Each end of a gripper's body is shut by a screwed cover, and the joint must keep out dust and splashes to IP54. One pattern should serve both ends, which makes 1,200 pieces a year. Sizes count from the middle of the end face's lower edge; the face is 35 mm wide and 68.5 mm high.

The cover's seat is recessed by 1.35 mm inside a rim 0.8 mm wide, which stops 0.12 mm short of the face's top and bottom. Screws of M2.5 stand at ±13.25 mm, at heights of 4 and 64.5 mm and in the middle at 34.5 mm on one cover and 39 mm on the other. From each screw a solid pad, 4.2 mm wide, runs out to the rim. Openings in the face reach ±15 mm, but only ±10.8 mm beside the middle screws and ±10 mm beside the others. At one end a gear 19 mm across turns 0.2 mm behind the face, centred 35.25 mm up. A 7 mm connector neck passes at 11 mm to one side, 19 mm up, and wires pass as far as 11 mm to the other. The connector's flange, 9 mm wide and 10.5 mm high, stands 1.5 mm off the face on that neck and is in place before the seal.

The pads set the gap, so the seal only has to fill it softly. Closed-cell nitrile sponge, 2 mm thick, is squeezed by a third into 1.35 mm without bowing a light cover.

The outline is 33.1 × 66.4 mm, 0.15 mm inside the rim. Notches from ±11.75 mm outward go round the pads, so the screws stay outside the seal. The middle notches run from 32.05 to 41.45 mm and so take the pads of either cover. That gives one pattern for both ends.

A central window, 20 mm wide, frees the moving parts. A second one, 29.6 × 14.2 mm and centred 20.4 mm up, lets the connector's neck and the wires through. The connector's flange reaches 15.5 mm, 0.7 mm past this window's edge, so the gasket is hooked over it.

Between window and notches only 1.75 mm of web is left. That is too narrow for a steel-rule die, so the sheet is cut by water jet, which needs no tool either. A laser is ruled out: nitrile sponge is commonly blended with PVC, which gives off hydrogen chloride when burnt. The narrow webs are the weak spot and need care in fitting: at the middle notches only 0.95 mm of their width lies on the face.

CAD program (build123d, mm):

```python
"""Gasket. One gasket fits both ends"""

from build123d import *

BODY_W = 35
BODY_H = 68.5
POCKET_R = 3.25
COVER_SCREW_EDGE = 4
FRONT_MIDDLE_Z = 34.5
REAR_MIDDLE_Z = 39
COVER_LIP = 0.8
COVER_GAP = 0.12
GASKET_T = 2
GASKET_GAP = 0.15
NOTCH_Y = 11.75
NOTCH_R = 2.45
WINDOW_W, SIDE_WINDOW, SIDE_WINDOW_Z = 20, (29.6, 14.2), 20.4  # clear of the gears, the connector and the motor's leads

margin = 2 * (COVER_LIP + GASKET_GAP)
with BuildPart() as gasket:
    with BuildSketch():
        with Locations((0, BODY_H / 2)):
            Rectangle(BODY_W - margin, BODY_H - 2 * COVER_GAP - margin)
        # Notches round the covers' screw pads, and windows
        for low, high in ((-NOTCH_R, COVER_SCREW_EDGE), (FRONT_MIDDLE_Z, REAR_MIDDLE_Z), (BODY_H - COVER_SCREW_EDGE, BODY_H + NOTCH_R)):
            with Locations((0, (low + high) / 2)), GridLocations(BODY_W, 0, 2, 1):
                RectangleRounded(BODY_W - 2 * NOTCH_Y, high - low + 2 * NOTCH_R, NOTCH_R, mode=Mode.SUBTRACT)
        with Locations((0, BODY_H / 2)):
            RectangleRounded(WINDOW_W, BODY_H - 2 * COVER_SCREW_EDGE, POCKET_R, mode=Mode.SUBTRACT)
        with Locations((0, SIDE_WINDOW_Z)):
            RectangleRounded(*SIDE_WINDOW, POCKET_R, mode=Mode.SUBTRACT)
    extrude(amount=GASKET_T)

result = gasket.part
```
